- Seat for a removable thumb drive, on the ball of the thumb of a training glove.
- Datum: the drive's flat sole at Z 0, below the thumb arm's pivot; X toward the thumb's tip, Y toward the palm.
- The sole is about 17 mm wide and runs back from X -17 to about -68. Its shell is 2.2 mm thick there.
- From X -18 to -60 the gloved hand lies 2 to 6 mm under the sole's centre line, 1 to 5 mm under it toward the back of the hand (closest in the front half), and some 14 mm at the front corner on the palm's side.
- The cloth is 1.5 mm thick and can be stitched.
- Worst load: the arm lifts the drive with 19 N at X 0, plus 0.9 N m, nose up.
- The drive comes off by hand, toward the wrist, for washing.
- Yearly need: 20,000. Sweat and water.

A flat plate would rock on this edge of the hand, so the base is a saddle: flat on top, and shaped to the hand below. Solid, it would be up to 14 mm thick and would sink as it cooled. I keep a spine 9 mm wide with two cross ribs, and thin the rest to 1.1 mm flanges that follow the hand. Fourteen 1.2 mm holes take the stitches.

Two T-lugs stand 30.5 mm apart on the spine. The drive slides forward onto them until a spring tongue clicks. Its 2.2 mm sole needs a keyhole for each lug, sunk from inside to leave 0.85 mm ledges under the head, and a notch for the tongue's barb. About the saddle's rear end, the front lug takes (900 + 19 × 60) / 36 = 57 N, or 28 N on each 2 mm overhang. With a head 0.85 mm thick that is about 80 MPa if it bears at the tip, so I use PA6-GF30.

The front lug locates with 0.25 mm of play; the rear one has 0.5 mm for scatter and swelling. Pins through the saddle form the undersides of the lugs' heads.

CAD program (CadQuery, mm):

```python
"""Pod base. A saddle that is sewn to the ball of the thumb. The pod slides onto it from the wrist."""

import math
import cadquery as cq

DRAFT, LEAD_IN = 1, 0.3
CASE_BOTTOM = -12
STITCH_D = 1.2
THUMB_PIVOT, THUMB_FAN, THUMB_TILT, THUMB_DIP = (-53, 12, -43), 11.5, 14, 15
LUG_L, LUG_NECK, LUG_HEAD, LUG_T = 6, 2.4, 6.4, 0.85
LUG_PLAY = 0.25  # under every head
DETENT_L, DETENT_W, DETENT_T, DETENT_H, DETENT_SLIT = 13, 4.4, 1.5, 0.8, 0.8
DETENT_RAMPS = (30, 55)  # degrees, going on and coming off: about 10 and 28 N
BASE_T = 2.5
POD_FLOOR = 2.2
POD_BOTTOM = CASE_BOTTOM - POD_FLOOR
SADDLE_PLAN, SADDLE_R, SADDLE_T = [(-59.8, -7.5), (-18, -7.5), (-18, 8), (-59.8, 11)], 2, 1.1
SADDLE_DEPTH, SADDLE_SPINE, SADDLE_RIBS = 16, 4.5, (-28.4, -48.6)
SADDLE_LUGS, SADDLE_DETENT = [(-23.5, 0), (-54, 0)], (-32.5, 0)
SADDLE_STITCHES = [(x, y) for x in (-56.5, -51.5, -44, -38.5, -33, -25.5, -21) for y in (-5.7, 5 - x / 16)]
GLOVE_FRONT, SEAM_DEPTH, SEAM_TILT = 57, 6, 5.5
BACK_ROWS = [(-50.5, -25.5, 34.5, 18.5, 18.5), (-43, -28.7, 35.3, 17.5, 17.5), (-25, -35, 40, 15, 15), (-3, -42, 46, 13, 14), (10, -51.5, 49, 14, 12),
             (22, -57.5, 52.5, 14, 11), (33, -58, 55.2, 14, 10), (43, -53.5, 55.5, 11, 9),
             (50, -48.3, 55.5, 8, 8.5), (GLOVE_FRONT, -47.7, 55.5, 7, 8)]
PALM_END, PALM_DEPTH, PALM_R = 2, (19.5, 26), 16

THUMB_FRAME = (cq.Location(THUMB_PIVOT, (0, 1, 0), -THUMB_TILT)
               * cq.Location((0, 0, 0), (0, 0, 1), 90 + THUMB_FAN)
               * cq.Location((0, 0, 0), (0, 1, 0), THUMB_DIP))
SADDLE_FRAME = THUMB_FRAME * cq.Location((0, POD_BOTTOM, 0), (1, 0, 0), -90)
SEAM = (cq.Location((0, GLOVE_FRONT, -BASE_T), (1, 0, 0), SEAM_TILT)
        * cq.Location((0, -GLOVE_FRONT, -SEAM_DEPTH)))  # the plane between back and palm


def opening(x, y, length, width, top, r=0, lean=0.6):
    """A rectangular opening from the saddle's underside up to a level, at which it has the given size; it widens on the way down."""
    height = top + SADDLE_DEPTH
    grow = height * math.tan(math.radians(lean))
    plan = cq.Sketch().rect(length + 2 * grow, width + 2 * grow)
    if r:
        plan = plan.vertices().fillet(r + grow)
    return cq.Workplane("XY", origin=(x, y, -SADDLE_DEPTH)).placeSketch(plan).extrude(height, taper=lean)


def back_row(y):
    """A row of the glove at any Y, on a smooth curve through the given ones."""
    y = min(max(y, BACK_ROWS[0][0]), GLOVE_FRONT)
    k = max(i for i, row in enumerate(BACK_ROWS[:-1]) if row[0] <= y)
    before, a, b, after = (BACK_ROWS[min(max(i, 0), len(BACK_ROWS) - 1)] for i in range(k - 1, k + 3))
    span = b[0] - a[0]
    t = (y - a[0]) / span
    slope = lambda p, q, i: (q[i] - p[i]) / (q[0] - p[0]) * span
    return [(1 - t) ** 2 * ((1 + 2 * t) * a[i] + t * slope(before, b, i)) + t**2 * ((3 - 2 * t) * b[i] + (t - 1) * slope(a, after, i))
            for i in range(1, 5)]


def back_height(y):
    return SEAM_DEPTH + (GLOVE_FRONT - max(y, BACK_ROWS[1][0])) * math.tan(math.radians(SEAM_TILT))


def palm_height(y):
    share = (min(max(y, BACK_ROWS[1][0]), BACK_ROWS[5][0]) - BACK_ROWS[1][0]) / (PALM_END - BACK_ROWS[1][0])
    return PALM_DEPTH[0] + (PALM_DEPTH[1] - PALM_DEPTH[0]) * share


def hand_form(side, wall):
    """The hand's back (side 1) or its palm (side -1), less a wall."""
    y0, y1, step = BACK_ROWS[0][0], GLOVE_FRONT if side > 0 else PALM_END, 5
    sections = []
    for y in (y0 + k * step for k in range(-2, round((y1 - y0) / step) + 3)):
        left, right, left_r, right_r = back_row(y)
        inset = [wall * math.hypot(1, b - a) for a, b in zip(back_row(y - 0.5), back_row(y + 0.5))]
        height = (back_height(y) if side > 0 else palm_height(y)) - wall
        if side < 0:
            left_r = right_r = PALM_R + 2.5 * (palm_height(y) - PALM_DEPTH[0])
        sections.append(
            cq.Workplane("XZ", origin=(0, y, 0))
            .moveTo(right - inset[1], 0)
            .ellipseArc(right_r - inset[1], height, 0, 90)
            .lineTo(left + left_r, height)
            .ellipseArc(left_r - inset[0], height, 90, 180)
            .close()
            .val()
        )
    span = cq.Workplane("XY", origin=(0, (y0 + y1) / 2, 0)).box(200, y1 - y0, 100)
    form = cq.Workplane(obj=cq.Solid.makeLoft(sections)).intersect(span)
    return form if side > 0 else form.mirror("XY")


def under_saddle(grow):
    """The edge of the hand, on which the pod's base sits."""
    place = SADDLE_FRAME.inverse * SEAM
    return cq.Workplane("XY").newObject([hand_form(side, -grow).val().moved(place) for side in (1, -1)])


def saddle_flanks():
    """The room above the thin flanges through which it is sewn, on both sides of its spine and ribs."""
    plan = (
        cq.Sketch()
        .rect(140, 40)
        .rect(150, 2 * SADDLE_SPINE, mode="s")
        .push([(x, 0) for x in SADDLE_RIBS])
        .rect(1.2, 50, mode="s")
        .reset()
    )
    return cq.Workplane("XY").placeSketch(plan).extrude(-SADDLE_DEPTH, taper=DRAFT).cut(under_saddle(SADDLE_T))


def add_lugs(body, lugs):
    for x, y in lugs:
        head = (
            cq.Workplane("XY", origin=(x, y, 0))
            .box(LUG_L, LUG_HEAD, 2 * LUG_T + LUG_PLAY, centered=(True, True, False))
            .faces(">Z")
            .chamfer(LEAD_IN)
        )
        body = body.union(head)
    # The openings under the lugs' heads
    inner, outer = LUG_NECK / 2, LUG_HEAD / 2 + 0.1
    for x, y in lugs:
        for way in (1, -1):
            body = body.cut(opening(x, y + way * (inner + outer) / 2, LUG_L + 0.1, outer - inner, LUG_T + LUG_PLAY))
    return body


def detent_barb():
    """Its section along the way of sliding, about the middle of its top."""
    on, off = (DETENT_H / math.tan(math.radians(angle)) for angle in DETENT_RAMPS)
    return [(-0.3 - on, 0), (0.3 + off, 0), (0.3, DETENT_H), (-0.3, DETENT_H)]


def add_detent(body, at):
    """A spring tongue, cut free in the base, with a barb at its end."""
    x, y = at
    # The tongue and the slit round it, in plan
    room_x = x + (1 + DETENT_SLIT - DETENT_L) / 2
    room_l, room_w = DETENT_L + 1 + DETENT_SLIT, DETENT_W + 2 * DETENT_SLIT
    # The room under the tongue, into which it bends
    hollow = opening(room_x, y, room_l, room_w, -DETENT_T, 0.4)
    tongue = cq.Workplane("XY", origin=(x - DETENT_L / 2, y, 0)).rect(DETENT_L + 2, DETENT_W).extrude(-DETENT_T - 0.1)
    slit = (
        cq.Workplane("XY", origin=(room_x, y, 0))
        .rect(room_l, room_w)
        .extrude(-DETENT_T - 0.1)
        .edges("|Z")
        .fillet(0.4)
        .cut(tongue)
    )
    barb = cq.Workplane("XZ", origin=(x, y, 0)).polyline(detent_barb()).close().extrude(DETENT_W / 2, both=True)
    return body.cut(hollow).cut(slit).union(barb)


plan = cq.Sketch().polygon(SADDLE_PLAN + SADDLE_PLAN[:1]).vertices().fillet(SADDLE_R).reset()
base = (
    cq.Workplane("XY")
    .placeSketch(plan)
    .extrude(-SADDLE_DEPTH, taper=DRAFT)
    .cut(under_saddle(0))
    .cut(saddle_flanks())
)
base = add_lugs(base, SADDLE_LUGS)
base = add_detent(base, SADDLE_DETENT)
base = base.cut(cq.Workplane("XY").pushPoints(SADDLE_STITCHES).circle(STITCH_D / 2).extrude(-SADDLE_DEPTH))

result = base
```
